On a microplate sealer, one thin skin covers the control panel, so that spilt samples wipe off and the joints behind it don't show. Positions are x from the panel's centre line and v up its face.

- It lies in a recess 148 mm wide and 0.5 mm deep, with its top edge at v 102 and top corners of 12 mm radius. Below, the recess runs out into the drawer's opening at v −1.8
- Window pane 75 x 40 mm, flush with the recess floor, centred at v 68.5, over a 72 x 37 mm aperture; the display must stay readable
- Two moving buttons, 13.5 mm in diameter, at x ±39.5, v 23
- Knob shaft with a 7 mm bush at x 0, v 23, under a 24 mm knob
- Sink marks to hide at (±20, 18) and (±47, 90)
- Wiped with 70 % ethanol at 15 to 30 °C
- 1,000 a year

Ethanol decides the material: polyester film bears it, so the skin is 0.3 mm PET, laser-cut. In the 0.5 mm recess that leaves 0.2 mm for adhesive, and at the top and sides the edge doesn't stand proud where a cloth could lift it. The lower edge has no recess wall below it, so a cloth wiped upward can catch it: the adhesive must run right to that edge, and the panel should be wiped downward there.

The outline is 147.2 mm wide, 0.4 mm short of the recess on each side. The lower edge stops at v −1.5, about 0.3 mm above the drawer's opening, so the moving drawer front can't catch it.

The window opening is 71 x 36 mm. It overlaps the pane by 2 mm all round, which covers the glued joint, and it also hides the edge of the aperture behind. Its corners have a 1.5 mm radius, because a sharp inner corner would start a tear.

Three 14.8 mm holes clear the buttons by 0.65 mm a side, so a slightly misplaced film doesn't rub on them. The middle hole disappears under the knob. Film covers all four sink marks.

The model, in OpenSCAD:

```openscad
/* Overlay. */

$fn = 96;

MOUTH_W = 148;
OVERLAY_H = 102;
OVERLAY_R = 12;
OVERLAY_T = 0.3;
RECESS = 0.5;
WINDOW_W = 71;
WINDOW_H = 36;
WINDOW_V = 68.5;
KEY_V = 23;
KEY_X = 39.5;
KEY_D = 13.5;

module rounded_rectangle(w, l, r) {
    offset(r = r)
        square([w - 2 * r, l - 2 * r], center = true);
}

// Square corners at the bottom, rounded ones at the top
module overlay_outline(grow, start) {
    w = MOUTH_W + 2 * grow;
    top = OVERLAY_H + grow;
    r = OVERLAY_R + grow;

    hull() {
        translate([-w / 2, start])
            square([w, top - r - start]);
        for (side = [-1, 1])
            translate([side * (w / 2 - r), top - r])
                circle(r = r);
    }
}

translate([0, 0, -RECESS])
    linear_extrude(height = OVERLAY_T)
        difference() {
            overlay_outline(-0.4, -1.5);

            translate([0, WINDOW_V])
                rounded_rectangle(WINDOW_W, WINDOW_H, 1.5);

            for (x = [-KEY_X, 0, KEY_X])
                translate([x, KEY_V])
                    circle(d = KEY_D + 1.3);
        }
```
